- 150 a year, for the underside of a laser marker's aluminium frame.
- It carries the rear end of a fixed jig strip, which stands just inside the frame's rear member.
- Rear member: 80 × 80 profile. Datum is its inner lower edge, with y to the rear. Its nearest slot is at y = 20, 8.2 wide and 14 deep, and takes M8 nuts.
- Jig strip: its end block stands level with the member's underside, on two M6 screws 144 mm apart at y = −20. They should be adjustable sideways.
- A cable clip shares that line, 108 mm to the right of the block's middle, on an M5 screw.
- A fixed plate lies ahead of y = −45.
- Load: 300 N down at the block.

The strip's end stands 20 mm inside the member, with nothing under it. I need a short bracket that reaches forward and offers a slot there. Standard 80 × 40 slotted profile does both: its two slots are 40 mm apart, so one lies under the member's slot and the other under the block. Sawing and two holes finish it.

It is 260 mm long, enough for the block's screws and the cable clip.

Two M8 screws, 210 apart, hold it up. The 300 N acts 40 mm ahead of them, and the profile's rear edge bears 20 mm behind them. They share 300 × 60/20 = 900 N, or 450 N each, which is light for M8.

Their heads are sunk 15 mm from below. That is 1 mm past the slot's floor, so they bear on the profile's core and not on its lips. An M8 × 35 then reaches 10 mm into the member's slot.

The part in CadQuery (millimetres):

```python
"""Rear cross. Its origin is the profile's middle: 20 mm below the rear member's inner lower edge, and 3 mm to the left of the strip block's middle."""

import cadquery as cq

CLEAR = {3: 3.4, 4: 4.5, 5: 5.5, 6: 6.6, 8: 9, 12: 13}
COUNTERBORE = {4: 8, 5: 10, 6: 11, 8: 14}
PORT = 6.8  # an extruded screw port, at the core size of M8
CELL, SLOT_W, SLOT_LIP, SLOT_DEEP = 40, 8.2, 4, 14
CROSS_SINK = 15
REAR_CROSS_L = 260
REAR_CROSS_X = 145
REAR_CROSS_BOLTS = (REAR_CROSS_X - 105, REAR_CROSS_X + 105)


def slotted():
    """The section of a profile of 2 x 1 cells."""
    w, h = 2 * CELL, CELL
    half = [(SLOT_W / 2, 0), (SLOT_W / 2, -SLOT_LIP), (11, -SLOT_LIP), (11, -7), (4, -SLOT_DEEP)]
    slot = half + [(-u, v) for u, v in half[::-1]]
    arm = [(7, 18), (7, 12.2), (14.5, 4.7)]
    side = arm + [(u, -v) for u, v in arm[::-1]]
    cavity = side + [(-u, -v) for u, v in side]
    spots = [(-CELL / 2, h / 2, 0), (CELL / 2, h / 2, 0), (-CELL / 2, -h / 2, 180), (CELL / 2, -h / 2, 180), (w / 2, 0, -90), (-w / 2, 0, 90)]
    return (
        cq.Sketch()
        .rect(w, h)
        .vertices()
        .fillet(3)
        .reset()
        .push([cq.Location((u, v, 0), (0, 0, 1), angle) for u, v, angle in spots])
        .polygon(slot + slot[:1], mode="s")
        .reset()
        .push([(-CELL / 2, 0), (CELL / 2, 0)])
        .circle(PORT / 2, mode="s")
        .reset()
        .rarray(w - 9.5, h - 9.5, 2, 2)
        .face(cq.Sketch().rect(4.5, 4.5).vertices().fillet(1).reset(), mode="s")
        .reset()
        .polygon(cavity + cavity[:1], mode="s")
        .reset()
    )


underside = cq.Workplane(cq.Plane(origin=(0, CELL / 2, -CELL / 2), xDir=(1, 0, 0), normal=(0, 0, -1)))

result = (
    cq.Workplane("YZ")
    .placeSketch(slotted())
    .extrude(REAR_CROSS_L / 2, both=True)
    .copyWorkplane(underside)
    .pushPoints([(x - REAR_CROSS_X, 0) for x in REAR_CROSS_BOLTS])
    .cboreHole(CLEAR[8], COUNTERBORE[8], CROSS_SINK, CELL)
)
```
